A cart pusher carries the rear wheels of the first shopping cart, one in each of two holders at its front. Design the holder's main piece. Two flat side plates, each 3 mm thick, will close its sides; each has an 8 mm drain hole just above the bottom's lowest point.

The cart wheel is 125 mm in diameter and 32 mm wide, and its fork is 60 mm wide. Behind the holder is a flat, vertical steel face from 90 to 260 mm above the ground. It has two columns of M10 threads, 100 mm apart for two cart tracks, each with threads at 153, 181, 209 and 237 mm. The holder is centred on one column. Other carts may need the holder 28 mm higher. Keep at least 40 mm under it.

Each holder bears 75 N of weight and, at full drive, a 485 N push from the wheel against its back. The attendant must be able to reach the bolts with a socket. It lives outdoors. 1,200 a year.

The wheel should settle by itself and stay put, so the bottom is a shallow vee, 12 degrees each side. Back, vee and front are one strip of 5 mm S235, laser cut with three bends. The side plates are welded on before coating.

The strip is 79 mm wide, which leaves room for the 60 mm fork. It is 180 mm long outside and 170 mm inside, so a 125 mm wheel drops in easily. Its lowest point is 45 mm above the ground.

The back rises 215 mm above the vee's point and lies against the fixed face. The wheel pushes about 75 mm above that point, where that face backs it up, so the sheet hardly bends. Its four 11 mm holes match the thread pitch and allow the 28 mm step.

The front rises 150 mm above the vee's point and keeps the wheel in. A 40 mm wide notch in its top edge lets a socket through to the lower bolt. Two bolts hold the piece, in the holes 192 and 136 mm above the vee's point, or 164 and 136 mm when it sits 28 mm higher. The notch ends level with the lowest hole, at 108 mm, so a socket can't reach that one and it stays empty.

The part in build123d (millimetres):

```python
"""Cradle. A cart's rear wheel drops into the vee. Origin: on the back face, level with the vee's point."""

from math import cos, radians, tan
from build123d import *

T_COVER = 1.5
T_SKID = 2
T_BOX = 3
T_FRAME = 5
BEND_R = {T_COVER: 2, T_SKID: 2, T_BOX: 3, T_FRAME: 5}
CLEAR = {3: 3.4, 4: 4.5, 5: 5.5, 6: 6.6, 8: 9, 10: 11, 12: 13.5}
CRADLE_W = 85
CRADLE_L = 180
CRADLE_Z = 45
CRADLE_VEE = 12
CRADLE_BACK, CRADLE_FRONT, CRADLE_NOTCH = 215, 150, 40
BOLT_TOP = 237
BOLT_PITCH = 28
BOLT_ROWS = 4
BOLT_HEIGHTS = [BOLT_TOP - k * BOLT_PITCH for k in range(BOLT_ROWS)]
CUT = Mode.SUBTRACT
X = Vector(1, 0, 0)
Y = Vector(0, 1, 0)


def swung(point, axis, angle):
    return axis.position + (point - axis.position).rotate(axis, angle)


def setback(t, angle=90, r=None):
    """From the outside corner of a bend to where the flat begins."""
    return ((r or BEND_R[t]) + t) * tan(radians(abs(angle)) / 2)


def flange(sheet, a, b, angle, shape, t, relief=0, r=None):
    """Edge flange on the sheet that lies on the plane, along its outside corner from a to b (metal on the right); a positive angle folds up.
    shape: its length, or its outline from b round to a, in its own plane or in space. relief: how far past a and b the edge is cut back.
    r: the inside radius, if not the usual one. Gives the flange's plane: origin at a, x along the bend, y away from it."""
    r = r or BEND_R[t]
    a, b = (sheet.from_local_coords(p) for p in (a, b))
    along, width, back = (b - a).normalized(), (b - a).length, setback(t, angle, r)
    edge = Plane(a, along, sheet.z_dir)
    with BuildSketch(edge) as strip:
        with Locations((width / 2, 0)):
            Rectangle(width + 2 * relief, 2 * back)
    extrude(strip.sketch, t, sheet.z_dir, mode=CUT)
    axis = Axis(edge.from_local_coords((0, -back, t + r if angle > 0 else -r)), along if angle > 0 else -along)
    with BuildSketch(Plane(edge.from_local_coords((0, -back, 0)), along, -edge.y_dir)) as section:
        Rectangle(width, t, align=Align.MIN)
    revolve(section.sketch, axis, abs(angle))
    turned = Plane(swung(edge.from_local_coords((0, -2 * back, 0)), axis, abs(angle)), along, sheet.z_dir.rotate(axis, abs(angle)))
    outline = [(width, shape), (0, shape)] if isinstance(shape, (int, float)) else [flat(turned, p) for p in shape]
    with BuildSketch(turned) as leg:
        Polygon((0, back), (width, back), *outline, align=None)
    extrude(leg.sketch, t, turned.z_dir)
    return turned


def flat(plane, point):
    """A point in space as seen on a plane; one that is given in the plane stays."""
    return tuple(plane.to_local_coords(Vector(point)))[:2] if len(tuple(point)) == 3 else point


def pierce(sheet, spots, d, t):
    """Round holes through the sheet that lies on the plane."""
    with BuildSketch(sheet) as holes:
        with Locations(*[flat(sheet, p) for p in spots]):
            Circle(d / 2)
    extrude(holes.sketch, t, sheet.z_dir, mode=CUT)


def cradle_outline():
    """The pocket's outside corners as (y, z), from the top of the back wall round to the top of the front wall."""
    knee = CRADLE_L / 2 * tan(radians(CRADLE_VEE))
    return [(0, CRADLE_BACK), (0, knee), (CRADLE_L / 2, 0), (CRADLE_L, knee), (CRADLE_L, CRADLE_FRONT)]


t, half = T_FRAME, CRADLE_W / 2 - T_BOX
knee, leg = cradle_outline()[1][1], CRADLE_L / 2 / cos(radians(CRADLE_VEE))
back = Plane((0, 0, 0), -X, Y)
with BuildPart() as cradle:
    with BuildSketch(back):
        Polygon((-half, knee), (half, knee), (half, CRADLE_BACK), (-half, CRADLE_BACK), align=None)
    extrude(amount=t)
    near = flange(back, (half, knee), (-half, knee), 90 - CRADLE_VEE, leg, t)
    far = flange(near, (0, leg), (2 * half, leg), 2 * CRADLE_VEE, leg, t)
    front = flange(far, (0, leg), (2 * half, leg), 90 - CRADLE_VEE, CRADLE_FRONT - knee, t)
    bolts = [z - CRADLE_Z for z in BOLT_HEIGHTS]
    pierce(back, [(0, z) for z in bolts], CLEAR[10], t)
    with BuildSketch(front):  # the socket reaches the lower bolt through this notch
        with Locations(flat(front, (0, CRADLE_L, CRADLE_FRONT))):
            SlotCenterToCenter(2 * (CRADLE_FRONT - bolts[2] + 8), CRADLE_NOTCH, rotation=90)
    extrude(amount=t, mode=CUT)

result = cradle.part
```
